- Side plate of each of the two arms that carry a disconnector in front of a breaker's box.
- Places are (forward of the box's middle, above its feet), in mm.
- Box front: at 115. A 4 mm steel flange runs up it from 65 to 199, forward to (326, 199), then down to the beam; its outer bends have an 8 mm radius.
- Beam: hollow section 60 x 50 mm, its top's middle at (507, 122), tilted 20° down to the front. It ends on the plate's inner face; six 9 mm holes in its top and six 15 mm holes in its underside let air and zinc through when it is galvanised.
- Shaft: Ø25 at (278, 140), carried by a bearing boss Ø38 on the outer face.
- Lock bolt: 8 mm forward by 20 mm high, sliding through at (180, 121) in the left arm.
- Line load per arm: 750 N forward, 450 N down and 375 N sideways, at (708, 403).
- Outdoors, unprotected. 1,200 a year.

Bending in its own plane is the plate's main load, so height counts more than thickness. It is 134 mm high at the box and tapers toward the beam, where the moment is smaller. Just behind the beam it is 75 mm high: (750 N × 301 mm + 450 N × 247 mm) / 3,740 mm³ = 90 MPa in 4 mm of S235, before the flange helps.

The outline follows its neighbours. Two 8 mm corners match the flange's bends, and the front end covers the beam's whole section, so both can be welded all round.

The shaft's hole is Ø26, because the boss bears the shaft and the plate must not touch it. The lock bolt's opening is 8.6 x 20.6 mm, which still leaves about 0.2 mm a side after galvanising. Only the left arm uses it, but with it one flat piece serves both sides.

The plates are laser-cut, and the frame is hot-dip galvanised once welded, so its seams are coated too.

The model, in build123d:

```python
"""Arm web."""

from math import cos, dist, radians, sin
from build123d import *

def polar(radius, angle, centre=(0, 0)):
    return (centre[0] + radius * cos(radians(angle)), centre[1] + radius * sin(radians(angle)))


BOX_W = 230
WALL_Y = BOX_W / 2
TILT = 20
BEAM_AT = (507, 122)
BEAM_W = 60
BEAM_H = 50
FRAME_T = 4
ARM_TOP = 199
ARM_BOTTOM = 65
ARM_KNEE = 326
ARM_BEND = 4
SHAFT_AT = (278, 140)
SHAFT_D = 25
LOCK_AT = (180, 121)
LOCK_H = 20
LOCK_T = 8
CUT = Mode.SUBTRACT


def outline(points, plane=Plane.XY):
    """A polygon; a third number rounds that corner."""
    with BuildSketch(plane) as sketch:
        Polygon(*[p[:2] for p in points], align=None)
        for radius in sorted({p[2] for p in points if any(p[2:])}):
            corners = [p[:2] for p in points if p[2:] == (radius,)]
            fillet([v for v in sketch.vertices() if any(dist(c, (v.X, v.Y)) < 1e-5 for c in corners)], radius)
    return sketch.sketch


def round_bar(diameter, start, end, at=((0, 0),), plane=Plane.XY, mode=Mode.ADD):
    with BuildSketch(plane.offset(start)) as sketch:
        with Locations(*at):
            Circle(diameter / 2)
    extrude(sketch.sketch, end - start, mode=mode)


def holes(diameter, at=((0, 0),), start=-1000, end=1000, plane=Plane.XY):
    round_bar(diameter, start, end, at, plane, CUT)


def block(length, width, start, end, at=((0, 0),), radius=0, plane=Plane.XY, mode=Mode.ADD):
    with BuildSketch(plane.offset(start)) as sketch:
        with Locations(*at):
            RectangleRounded(length, width, radius) if radius else Rectangle(length, width)
    extrude(sketch.sketch, end - start, mode=mode)


def beam_corners():
    """Rear top, front top and front bottom."""
    rear, front = polar(-BEAM_W / 2, -TILT, BEAM_AT), polar(BEAM_W / 2, -TILT, BEAM_AT)
    return rear, front, polar(-BEAM_H, 90 - TILT, front)


rear, front, toe = beam_corners()
bend = ARM_BEND + FRAME_T
with BuildPart() as piece:
    extrude(outline([(WALL_Y, ARM_BOTTOM), (*toe, 4), (*front, 4), rear, (ARM_KNEE, ARM_TOP, bend), (WALL_Y, ARM_TOP, bend)]), FRAME_T)
    holes(SHAFT_D + 1, [SHAFT_AT])
    block(LOCK_T + 0.6, LOCK_H + 0.6, 0, FRAME_T, [LOCK_AT], mode=CUT)

result = piece.part
```
